- Holds a keyed pinion on a servo motor's shaft, under an M6 × 16 cap screw in the shaft's end.
- Datum: the pinion's end face. The shaft ends 1 mm below it.
- Pinion: 19 mm bore with a 0.5 mm chamfer, straight teeth, root circle 37 mm.
- Above is a round pocket, 40 mm across, with its roof 15 mm from the datum. The screw's head is 10 mm across and 6 high.
- Straight teeth give no thrust; the screw's own clamping is the load. The drive reverses, and can hang at any angle.
- In grease. 300 a year.

A standard M6 washer is 12 mm across and would drop into the pinion's 19 mm bore. This one has to bridge the bore and land on the pinion's face, and stay inside the tooth roots so that it never touches the mating gear.

At 28 mm across it bears on a ring 4 mm wide outside the bore's chamfer, broken only by the keyway, and ends 4.5 mm short of the roots. The shaft stops 1 mm below the face, so all the clamping goes into the pinion. Thickness is 6 mm: that leaves 9 mm of the screw in the shaft, one and a half times its diameter, and 3 mm between its head and the pocket's roof.

The thickness is there to take all that the screw can give. Between the 10 mm head and the 20 mm mouth of the chamfered bore, each kN bends a 3 mm washer to about 50 MPa: 1000 N × (10 − 5) mm / π, over a section of 21.4 × 3² / 6 = 32 mm³. A class 12.9 M6 tightened fully pulls about 15 kN, which makes 740 MPa, and C45 yields at about 340, so a 3 mm washer would dish into the bore. At 6 mm the section is four times as great, 128 mm³, and the same pull makes 186 MPa. The screw can therefore be tightened fully, and is set with thread locker. There's no thrust, and the key carries the torque.

I turn and part it from C45 bar, with a 6.6 mm hole, and face the seat afterwards, because a parted face isn't flat enough to clamp on. Only the outer edge on the screw head's side is chamfered.

The part in OpenSCAD (millimetres):

```openscad
// Pinion washer.

$fn = 96;

CLEAR_6 = 6.6;
WASHER_D = 28;
WASHER_T = 6;  // bridges the pinion's bore under a fully tightened screw; 3 would dish
CHAMFER = 0.5;

WASHER_SECTION = [
    [CLEAR_6 / 2, 0],
    [WASHER_D / 2, 0],
    [WASHER_D / 2, WASHER_T - CHAMFER],
    [WASHER_D / 2 - CHAMFER, WASHER_T],
    [CLEAR_6 / 2, WASHER_T]
];

module washer() {
    rotate_extrude()
        polygon(WASHER_SECTION);
}

washer();
```
